A clamp's moving jaw, 8 mm thick, swings between two steel walls, each 2 mm thick and 8.3 mm apart. This part is its pivot for life, 50,000 a year, and carries 9.6 kN across its axis each time the clamp locks. The jaw must turn freely on it with oil, while the part itself stays still in the walls. Fitting it must not squeeze the walls onto the jaw. The jaw's end leaves room for a hole of up to 9 mm. Outside the walls it lies near the user's hand, so nothing sharp may stand out.

Fitting decides the form. A plain rivet, when upset, would draw the walls together and pinch the jaw. This one has an 8.8 mm shank through the near wall and the jaw, then steps down to a 6.5 mm tail in the far wall. The upset head grips that wall against the shoulder, and the 8.3 mm space stays open.

The shank is loaded in bending: 4.8 kN at each wall, acting about 3.15 mm from the middle of each half of the jaw, gives 15 Nm, and some 400 MPa in a 7.3 mm shank. Soft 23MnB4 bolt steel yields at about 320 MPa, and a harder steel would crack when upset. So that shank would be overloaded by a quarter, and might bend and bind the jaw. At 8.8 mm, the same 15 Nm gives some 230 MPa. This asks the walls' designer for an 8.8 mm hole in the near wall, and the jaw's designer for a 9 mm hole, the largest that its end has room for. The far wall's hole is 6.5 mm, for the tail.

Both heads are low domes, 12 mm across and 2.5 mm high, smooth to the hand. That leaves the head on the near wall a seat 1.6 mm wide around its hole. The blank is cold headed and plated before it is set.

The model, in CadQuery:

```python
"""Jaw rivet."""

import cadquery as cq

JAW_T = 8
SHEET = 2  # handles
SIDE_PLAY = 0.15
WIDE = JAW_T + 2 * (SIDE_PLAY + SHEET)
RIVET_A = (8.8, 6.5, 12, 2.5, WIDE)  # the shank is sized for bending


def rivet(shank, tail, head, height, grip):
    """As set: the far wall is gripped between the shoulder and the upset head, so that the joint stays free."""
    top = grip / 2
    dome = (head**2 / 4 + height**2) / (2 * height)
    return (
        cq.Workplane("XZ")
        .moveTo(0, top + height)
        .radiusArc((head / 2, top), dome)
        .lineTo(shank / 2, top)
        .lineTo(shank / 2, SHEET - top)
        .lineTo(tail / 2, SHEET - top)
        .lineTo(tail / 2, -top)
        .lineTo(head / 2, -top)
        .radiusArc((0, -top - height), dome)
        .close()
        .revolve(360, (0, 0, 0), (0, 1, 0))
    )


result = rivet(*RIVET_A)
```
